Toddlers will pull this pacifier out of a toy cow's mouth, chew it and push it back, and the cow must notice. Its hole is 8.7 mm across at the inner end, widening outward by half a degree a side, with one flat 2.75 mm from the axis. The face round the hole is about 15° off square to that axis. Measured inward from the mouth, a switch's plunger hangs free at 11 mm, changes over at 12.2 and bottoms at 13.5; it pushes back with 0.5 N. It should hold by itself yet come out with roughly 6 N from small fingers. Being loose, it must not fit a cylinder 31.7 mm across. Plan for 50,000 a year.

It gets chewed and dropped, so I press it in one piece of silicone, with no joint to come apart. The mould parts through ring and teat.

The teat is 8.4 mm across, free in the hole, with a flat that lets it in one way round only. It reaches 13 mm deep: past the 12.2 mm where the switch changes, and 0.5 mm short of the bottom. A full-length tight fit would vary too much in soft rubber. Only a narrow bead grips, 9.3 mm across near the mouth; its 6 N pull is still to be tested.

The shield is 6 mm thick and about 45 x 29 mm, and leans to follow the face. The ring is 5.8 mm thick with an 11.6 mm opening for a finger. From ring to teat it measures about 41 mm, and the 45 mm shield stands across that, so whichever way it is turned it is too big for the cylinder.

The model, in CadQuery:

```python
"""Pacifier. Its origin is in the middle of the shield, with z square to the shield on the teat's side.

The teat is drawn from the mouth of its hole, with z inward along the hole, and then moved to the shield.
TEAT_AT and TEAT_TOP are counted in the cow's head, with z to its crown; the hole's mouth is at z = -56 there."""

import math

import cadquery as cq

TEAT_AT, TEAT_D, TEAT_FLAT, TEAT_TOP = (-1, 11.5, -56), 8.4, 2.6, -43  # the flat lets it in one way round only
TEAT_BEAD = 0.45
TEAT_BEAD_Z = 3.4
PACIFIER_TILT, PACIFIER_TURN = (12, 9), -35
SHIELD, SHIELD_T, RING_R, RING_WIRE = [(15, 0), (13.5, 13), (5, 21.5), (-6, 21.5), (-14, 13), (-12.5, 0)], 6, 8.7, 2.9


def teat_outline(z, grow=0.0):
    """Round, with one flat, at that height.."""
    r, flat = TEAT_D / 2 + grow, TEAT_FLAT + grow
    y = math.sqrt(r**2 - flat**2)
    return (
        cq.Workplane("XY")
        .transformed(rotate=(0, 0, PACIFIER_TURN), offset=(0, 0, z))
        .moveTo(flat, -y)
        .lineTo(flat, y)
        .threePointArc((-r, 0), (flat, -y))
        .close()
    )


def shield_place():
    """The pacifier's shield leans to the muzzle's curve; x is square to its ring."""
    return (
        cq.Location((0, 0, -SHIELD_T / 2 - 0.7))
        * cq.Location((0, 0, 0), (1, 0, 0), PACIFIER_TILT[0])
        * cq.Location((0, 0, 0), (0, 1, 0), PACIFIER_TILT[1])
        * cq.Location((0, 0, 0), (0, 0, 1), PACIFIER_TURN)
    )


reach = TEAT_TOP - TEAT_AT[2]
ring = (
    cq.Workplane("XZ", origin=(0, 0, -RING_R - RING_WIRE - 1))
    .moveTo(0, -RING_R)
    .circle(RING_WIRE)
    .revolve(360, (0, 0), (1, 0))
)
shield = (
    cq.Workplane("XY")
    .spline(SHIELD + [(x, -y) for x, y in SHIELD[-2:0:-1]], periodic=True, makeWire=True)
    .extrude(SHIELD_T / 2)
    .faces(">Z")
    .edges()
    .fillet(SHIELD_T / 2 - 0.6)
    .mirror("XY", union=True)
    .union(ring)
)
bead = teat_outline(TEAT_BEAD_Z, TEAT_BEAD).extrude(1.6).faces("|Z").edges().chamfer(0.6)
teat = teat_outline(-3.5).extrude(reach + 3.5).faces(">Z").edges().fillet(1.4).union(bead)

result = shield.union(cq.Workplane(obj=teat.val().moved(shield_place().inverse)))
```
